We need 3,000 covers a year to close the lower end of a 25 mm air cylinder and hold a fixed cam shaft upright in it. Measured up from the cylinder's mounting face, which must sit flat on a fixture, the cylinder offers a 36 mm recess to z = 6 with six M2.5 threads on a 30 mm circle, then the bore, where air enters through a 1.5 mm side hole at z = 10 and the piston must stop at z = 11. The shaft has a 10 mm tail from z = 0.5 to 5.5 with a flat 4 mm from the axis on the +y side, then an 11.9 mm foot with its own O-ring up to z = 10.8; a 3 x 24 pin crosses the tail along y at z = 3.1, held by an M4 set screw from +y, and the joint sees 1.0 MPa and 4.4 N m.

The cover is a stepped disc, so it is turned from 6061-T6 bar, then milled, drilled and anodised. It sits 0.2 mm behind the mounting face, so the cylinder alone bears on the fixture.

The 35.9 mm flange is 5.8 mm thick. Counterbores 2.7 mm deep sink the screw heads and leave 3.1 mm under them; 491 N of air load is only 82 N a screw. A 24.94 mm spigot carries the O-ring that seals the bore.

An 18 mm boss rises to z = 11 as the piston's stop. The spigot around it ends at z = 9.3, which leaves a ring where the air can enter even with the piston down.

The foot's 12 mm hole narrows to a D-shaped nest that clocks the tail while the pin goes in. The pin hole is reamed to 3.02 mm before anodising and ends in a step. A 2 mm hole beyond it lets a punch drive the pin out.

CAD program (CadQuery, mm):

```python
"""Rear cover. Stepped disc that shuts the bore and carries the cam shaft; its boss is the bottom stop.

The solid's z = 0 is the cover's underside, 0.2 mm above the cylinder's mounting face."""

import math
import cadquery as cq

BORE = 25
PITCH = {2: 0.4, 2.5: 0.45, 4: 0.7, 5: 0.8, 6: 1, 8: 1}  # M8 is fine, the others coarse
DRILL_POINT = 140
EDGE = 0.3
LEAD_IN, LEAD_IN_SIDE = 0.7, 0.4  # 30 degree mouths that O-rings enter
RECESS, RECESS_H = 36, 6  # takes the cover's flange
CORD_GROOVE_W = 2
CORD_GROOVE_DEPTH = 1.15
COVER_SUNK, COVER_TOP = 0.2, 11  # above the mounting face
FLANGE, SPIGOT = RECESS - 0.1, BORE - 0.06
FLANGE_H, COVER_H = RECESS_H - COVER_SUNK, COVER_TOP - COVER_SUNK
COVER_RING_Z, SPIGOT_H, COVER_BOSS = 6.3, 9.1, 18
COVER_SCREWS = 6
COVER_PCD = 30
COVER_HOLE, COVER_CBORE, COVER_CBORE_H = 2.8, 4.8, 2.7
PIN = 3
PIN_Z = COVER_SUNK + FLANGE_H / 2
PIN_HOLE = PIN + 0.02
PIN_REAM, PIN_DRILL, REAM_STOCK, KNOCK_OUT = 30, 31, 0.2, 2
SET_SCREW = 4
SET_THREAD = 7.3
SET_DRILL = 8.5
SHAFT_SUNK = 0.5
FOOT = 12
TAIL_H = 5
TAIL_FLAT = 4
TAIL_PLAY, NEST, NEST_CORNER = 0.05, 10.5, 2  # at shoulder and flat, so that neither fights the pin
NEST_H = SHAFT_SUNK + TAIL_H - TAIL_PLAY - COVER_SUNK


def point_length(d):
    """Height of a drill's point."""
    return d / 2 / math.tan(math.radians(DRILL_POINT / 2))


flange, spigot, foot = FLANGE / 2, SPIGOT / 2, FOOT / 2
groove_root = BORE / 2 - CORD_GROOVE_DEPTH
cover = (
    cq.Workplane("XZ")
    .polyline([
        (0, 0), (flange - EDGE / 2, 0), (flange, EDGE / 2),
        (flange, FLANGE_H - EDGE), (flange - EDGE, FLANGE_H), (spigot, FLANGE_H),
        (spigot, COVER_RING_Z), (groove_root, COVER_RING_Z),
        (groove_root, COVER_RING_Z + CORD_GROOVE_W), (spigot, COVER_RING_Z + CORD_GROOVE_W),
        (spigot, SPIGOT_H - EDGE), (spigot - EDGE, SPIGOT_H),
        (COVER_BOSS / 2 + 1, SPIGOT_H), (COVER_BOSS / 2, COVER_H),
        (foot + LEAD_IN_SIDE, COVER_H), (foot, COVER_H - LEAD_IN),
        (foot, NEST_H), (0, NEST_H),
    ])
    .close()
    .revolve(360, (0, 0), (0, 1))
)

# Nest for the cam shaft's tail and its flat
nest = (
    cq.Workplane("XY")
    .circle(NEST / 2)
    .extrude(NEST_H)
    .cut(
        cq.Workplane("XY")
        .center(0, TAIL_FLAT + TAIL_PLAY + NEST / 2)
        .rect(NEST, NEST)
        .extrude(NEST_H)
    )
    .edges("|Z")
    .edges(">Y")
    .fillet(NEST_CORNER)
)
cover = (
    cover.cut(nest)
    .faces("<Z")
    .workplane(origin=(0, 0, 0))
    .polarArray(COVER_PCD / 2, 0, 360, COVER_SCREWS)
    .cboreHole(COVER_HOLE, COVER_CBORE, COVER_CBORE_H, FLANGE_H)
)

# Reamed hole for the cross pin, its mouth tapped for the set screw; a punch drives the pin out from the far side
set_core = SET_SCREW - PITCH[SET_SCREW]
pin_core = PIN - REAM_STOCK
set_point = SET_DRILL + point_length(set_core) - point_length(PIN_HOLE)
pin_point = PIN_DRILL + point_length(pin_core) - point_length(KNOCK_OUT)
pin_hole = (
    cq.Workplane("XY", origin=(0, flange, PIN_Z - COVER_SUNK))
    .polyline([
        (0, 0), (SET_SCREW / 2 + EDGE / 2, 0), (SET_SCREW / 2, -EDGE / 2),
        (SET_SCREW / 2, -SET_THREAD), (set_core / 2, -SET_THREAD),
        (set_core / 2, -SET_DRILL), (PIN_HOLE / 2, -set_point),
        (PIN_HOLE / 2, -PIN_REAM), (pin_core / 2, -PIN_REAM),
        (pin_core / 2, -PIN_DRILL), (KNOCK_OUT / 2, -pin_point),
        (KNOCK_OUT / 2, -FLANGE - 1), (0, -FLANGE - 1),
    ])
    .close()
    .revolve(360, (0, 0), (0, 1))
)

result = cover.cut(pin_hole)
```
